- Houses the frameless motor that turns a robot's tool flange. It must cool and earth the stator and keep gear grease out.
- Datum: the wrist's front face on the motor axis; + toward the tool; mm.
- Wrist: bore 60.04, from 0 to −11, wider behind; four M4 threads on 68, 45° off the leads.
- Gear housing ahead: bore 76.04 to +11, then 72.4; the gear begins at +13. A 2.75 chamfer at the bore's mouth presses an O-ring on the cartridge's rim and the wrist's face.
- Stator: steel, 50 across, from −24 to −10, with a locating notch 3.2 wide and 1 deep on the leads' side. The potted winding is 45.6 across and ends at −6. It may reach 140 °C.
- Front bearing: 10 × 22 × 6, from −2 to +4. Shaft seal: 10 × 22 × 6, from +6.
- End shield: joins at −32, with a 50.02 spigot 2 long and three M2.5 screws on 55, one of them opposite the leads. The leads leave past it.
- 400 a year.

Heat and earthing call for bare metal pressed on the stator, so I turn the cartridge from 6061-T6 and leave it uncoated. Pilot, stator bore and bearing seat are cut in one chucking, which keeps the air gap even.

Aluminium grows more than steel. From 20 to 140 °C the bore gains about 50 × 11 × 10⁻⁶ × 120 = 0.066 mm on the stator. I bore it 0.09 mm small and shrink it on, so 0.09 − 0.066 = 0.024 mm of grip remains at these sizes. An H7 bore could lose all of that, so the bore's tolerance is 0 to −0.016 mm, and the stator may be at most 0.016 mm under 50; at worst 0.008 mm then remains. An M3 set screw in the stator's notch stops it from turning as well.

Round the stator the outside is turned to 59.6 mm, since it swells there; only the front is a 60 mm pilot. The flange, 76 × 6 mm, takes four M4 screws and centres the gear housing. A collar on it holds the shaft seal. The O-ring round its rim keeps grease out of the joint with the wrist, and the M4 screws get sealant under their heads.

A slot 6 mm wide at the rear lets the leads out inside the outer diameter.

CAD program (CadQuery, mm):

```python
"""J6 cartridge. The brief's datum, the wrist's front face, is at z = 50 here; +z is toward the tool, and the leads are on +x."""

import math
import cadquery as cq

WRIST_FACE = 50
CARTRIDGE_D = 60
CARTRIDGE_FLANGE = (76, 6)
CARTRIDGE_SCREWS = (68, 4, 4.5)        # pitch circle, count, clearance

C = 0.4                                # chamfer
STATOR = (50, 35)
STACK = (26, 40)
FRONT_BEARING = (10, 22, 6)
FRONT_BEARING_Z = 48
SHIELD = (10, 18)
SHRUNK, WINDING_ROOM = 0.09, 48.8      # the stator's interference, of which 0.024 is left at 140 C at these sizes; the bore that stands 1.6 clear of its potted winding
SLEEVE_D = CARTRIDGE_D - 0.4           # round the stator the cartridge is turned under its pilot, as it swells there
STATOR_SCREW = (3, 5)
MOTOR_SEAL, MOTOR_SEAL_BOSS = (FRONT_BEARING[0], 22, 6), 28      # keeps the gear's grease out of motor, brake and encoder
LEAD_SLOT = (24.5, 6, 26)              # the leads leave along the axis, sunk in cartridge and end shield: floor, width, end
SHIELD_SCREWS = (55, 3, 2.5, 0.45)     # pitch circle, count, thread, pitch
SHIELD_THREAD, SHIELD_DRILL = 7, 9     # depths
CARTRIDGE_FACE = WRIST_FACE + CARTRIDGE_FLANGE[1]
CARTRIDGE_END = CARTRIDGE_FACE + MOTOR_SEAL[2]

# Radii of the turned profile
mouth = STATOR[0] / 2 + 0.025
seat = (STATOR[0] - SHRUNK) / 2
sleeve = SLEEVE_D / 2
pilot = CARTRIDGE_D / 2
flange = CARTRIDGE_FLANGE[0] / 2
boss = MOTOR_SEAL_BOSS / 2
seal = MOTOR_SEAL[1] / 2
bearing = FRONT_BEARING[1] / 2

CARTRIDGE = [
    (mouth, SHIELD[1] + C), (mouth + C, SHIELD[1]),
    (sleeve - C, SHIELD[1]), (sleeve, SHIELD[1] + C),
    (sleeve, STACK[1] + 2), (pilot, STACK[1] + 3), (pilot, WRIST_FACE),
    (flange - C, WRIST_FACE), (flange, WRIST_FACE + C),
    (flange, CARTRIDGE_FACE - C), (flange - C, CARTRIDGE_FACE),
    (boss, CARTRIDGE_FACE),
    (boss, CARTRIDGE_END - C), (boss - C, CARTRIDGE_END),
    (seal + C, CARTRIDGE_END), (seal, CARTRIDGE_END - C),
    (seal, CARTRIDGE_FACE), (9, CARTRIDGE_FACE),
    (9, FRONT_BEARING_Z + FRONT_BEARING[2]), (bearing, FRONT_BEARING_Z + FRONT_BEARING[2]),
    (bearing, 46 + C), (bearing + C, 46),
    (WINDING_ROOM / 2, 46), (WINDING_ROOM / 2, STACK[1]),
    (seat, STACK[1]), (seat, STACK[0]), (mouth, STACK[0] - 1),
]

body = cq.Workplane("XZ").polyline(CARTRIDGE).close().revolve(360, (0, 0, 0), (0, 1, 0))

# J6 motor
flange_holes = (
    cq.Workplane("XY", origin=(0, 0, WRIST_FACE))
    .polarArray(CARTRIDGE_SCREWS[0] / 2, 45, 360, CARTRIDGE_SCREWS[1])
    .circle(CARTRIDGE_SCREWS[2] / 2)
    .extrude(CARTRIDGE_FLANGE[1])
)

# end shield: threads are plain, at the major diameter
r = SHIELD_SCREWS[2] / 2
core = (SHIELD_SCREWS[2] - SHIELD_SCREWS[3]) / 2
tapped = (
    cq.Workplane("XZ")
    .polyline([
        (0, 0), (r, 0), (r, SHIELD_THREAD), (core, SHIELD_THREAD), (core, SHIELD_DRILL),
        (0, SHIELD_DRILL + core * math.tan(math.radians(20))),
    ])
    .close()
    .revolve(360, (0, 0, 0), (0, 1, 0))
    .val()
)
shield_holes = (
    cq.Workplane("XY", origin=(0, 0, SHIELD[1]))
    .polarArray(SHIELD_SCREWS[0] / 2, 60, 360, SHIELD_SCREWS[1])
    .eachpoint(lambda loc: tapped.moved(loc), useLocalCoordinates=True)
)

# way for the leads
lead_way = (
    cq.Workplane("YZ", origin=(LEAD_SLOT[0], 0, LEAD_SLOT[2] - 11))
    .rect(LEAD_SLOT[1], 22)
    .extrude(6)
    .edges("|X")
    .fillet(2.5)
)

# stator screw
stator_hole = (
    cq.Workplane("YZ", origin=(CARTRIDGE_D / 2 - 5.5, 0, sum(STACK) / 2))
    .circle(STATOR_SCREW[0] / 2)
    .extrude(5.5)
)

result = body.cut(flange_holes).cut(shield_holes).cut(lead_way).cut(stator_hole)
```
